Books in a child's corner bookshelf stand on this board, which is held by two backs at right angles and, at the front left, by an upright 160 mm wide whose rear face is 343 mm from the right back. Measured from the inside corner, each back is 380 mm long and offers 8 mm dowel holes at 60 and 300 mm and M6 bolts at 92 and 268 mm, which reach 42.5 mm in. The holes at 268 and 300 mm in the right back, and at 60 and 92 mm in the left, are slots along the back, in which bolt and dowel can slide 5 mm either way. The upright, starting at the left back, offers dowel holes at 32 and 128 mm and, at 80 mm, a bolt for a 15 mm cam centred 34 mm behind its face. The load is 100 N of books, or a child leaning with 250 N anywhere on the free edge. Nothing may show on top, and touchable edges need a 2 mm radius. Room humidity varies from 30 to 65%; 4,500 are made a year.

The lean on the free corner is the hardest load. The corner reaches 175 mm beyond the line between the outermost dowels, and that line is 384 mm long. In 20 mm beech the stress there is 250 × 175 / (384 × 20² / 6) = 1.7 MPa, which is low even across the grain.

The board is edge-glued, and its grain runs from the right back to the upright. That length, 343 mm, therefore stays put as humidity changes. The width does not: from 30 to 65% humidity beech takes up about 6% of moisture and swells across the grain by some 0.3% for each, so the 240 mm between the right back's dowels changes by 240 × 6 × 0.003 = 4.3 mm. The right back's slots, with 5 mm either way, leave room for that. The board is 362 mm wide, and a 100 mm radius takes off the corner that a child would bump into. The free edges are rounded to 3 mm.

All fittings enter from the edges or from below. Barrel nuts sit 35 mm in from the rear edges, in 9.8 mm holes 16 mm deep. The cam's seat is 14.5 mm deep, which leaves 5.5 mm of wood above it. Dowel holes are 20 mm deep in the edges, so most of each dowel's length is in this board.

The model, in CadQuery:

```python
"""Shelf."""

import cadquery as cq

T = 20  # frames, boards, plinth and upright
EDGE_R = 3
STILE_W = 60
NARROW_W = STILE_W - T  # the wide corner stile laps the narrow one
FIELD_W = 280  # between the stiles
BACK_MID = NARROW_W + FIELD_W / 2
BOARD_Y = 375
FRONT_R = 100
END_R, END_OVERRUN = 12, 5  # the edge curls in toward the right back, on a corner that lies so far behind its face
STEP = 8
MOULD_R = 4
UPRIGHT_FRONT = BOARD_Y - STEP - MOULD_R
SHELF_X, SHELF_Y = 362, UPRIGHT_FRONT - T
UPRIGHT_W = 160
UPRIGHT_DOWELS = (-48, 48)  # into each board, to either side of a cam
BOLTS, DOWELS = (-88, 88), (-120, 120)
BOLT_HOLE = 7
BOLT_DEPTH = 50
NUT_L, NUT_HOLE, NUT_SETBACK = 12, 9.8, 35  # M6 barrel nut 10 x 12, lined up and pressed in at the factory
NUT_DEPTH = T / 2 + NUT_L / 2
DOWEL_HOLE = 8.1
DOWEL_IN_EDGE = 20
CAM_D, CAM_H, CAM_AXIS, CAM_SETBACK = 15, 13.5, 9.5, 34
CAM_DEPTH = T / 2 - CAM_AXIS + CAM_H + 0.5
NUT_SPOTS = [(BACK_MID + b, -NUT_SETBACK) for b in BOLTS] + [(NUT_SETBACK, -BACK_MID + b) for b in BOLTS]

BACK = cq.Workplane("XZ")
LEFT = cq.Workplane("YZ")
FRONT = cq.Workplane("XZ", origin=(0, -SHELF_Y, 0))
UNDERSIDE = cq.Workplane("XY", origin=(0, 0, -T / 2))


def bore(part, face, spots, d, depth):
    """Flat-bottomed holes in the part; a negative depth goes against the face's normal."""
    return part.copyWorkplane(face).pushPoints(spots).circle(d / 2).cutBlind(depth)


def board(width, depth, radius):
    """The rear corner is the origin, and the front corner is round; the overrun is cut off once the edges are rounded."""
    overrun = cq.Workplane("XY").box(2 * width, 2 * END_OVERRUN, 2 * T, centered=(True, False, True))
    return (
        cq.Workplane("XY", origin=(0, -depth, 0))
        .box(width, depth + END_OVERRUN, T, centered=(False, False, True))
        .edges("|Z").edges(">X").edges("<Y").fillet(radius)
        .edges("|Z").edges(">Y").edges(">X").fillet(END_R)
        .faces("|Z").edges("not <X").fillet(EDGE_R)
        .cut(overrun)
    )


def fitting_holes(part):
    """Edge holes for bolts and dowels, and the nuts' holes in the underside."""
    for face, mid in ((BACK, BACK_MID), (LEFT, -BACK_MID)):
        part = bore(part, face, [(mid + b, 0) for b in BOLTS], BOLT_HOLE, BOLT_DEPTH)
        part = bore(part, face, [(mid + d, 0) for d in DOWELS], DOWEL_HOLE, DOWEL_IN_EDGE)
    return bore(part, UNDERSIDE, NUT_SPOTS, NUT_HOLE, NUT_DEPTH)


def upright_holes(part):
    """The front edge's dowel holes, the edge hole for a cam's bolt, and the cam's seat in the lower face."""
    mid = UPRIGHT_W / 2
    part = bore(part, FRONT, [(mid + d, 0) for d in UPRIGHT_DOWELS], DOWEL_HOLE, -DOWEL_IN_EDGE)
    part = bore(part, FRONT, [(mid, 0)], DOWEL_HOLE, -CAM_SETBACK)
    return bore(part, UNDERSIDE, [(mid, -SHELF_Y + CAM_SETBACK)], CAM_D, CAM_DEPTH)


result = upright_holes(fitting_holes(board(SHELF_X, SHELF_Y, FRONT_R)))
```
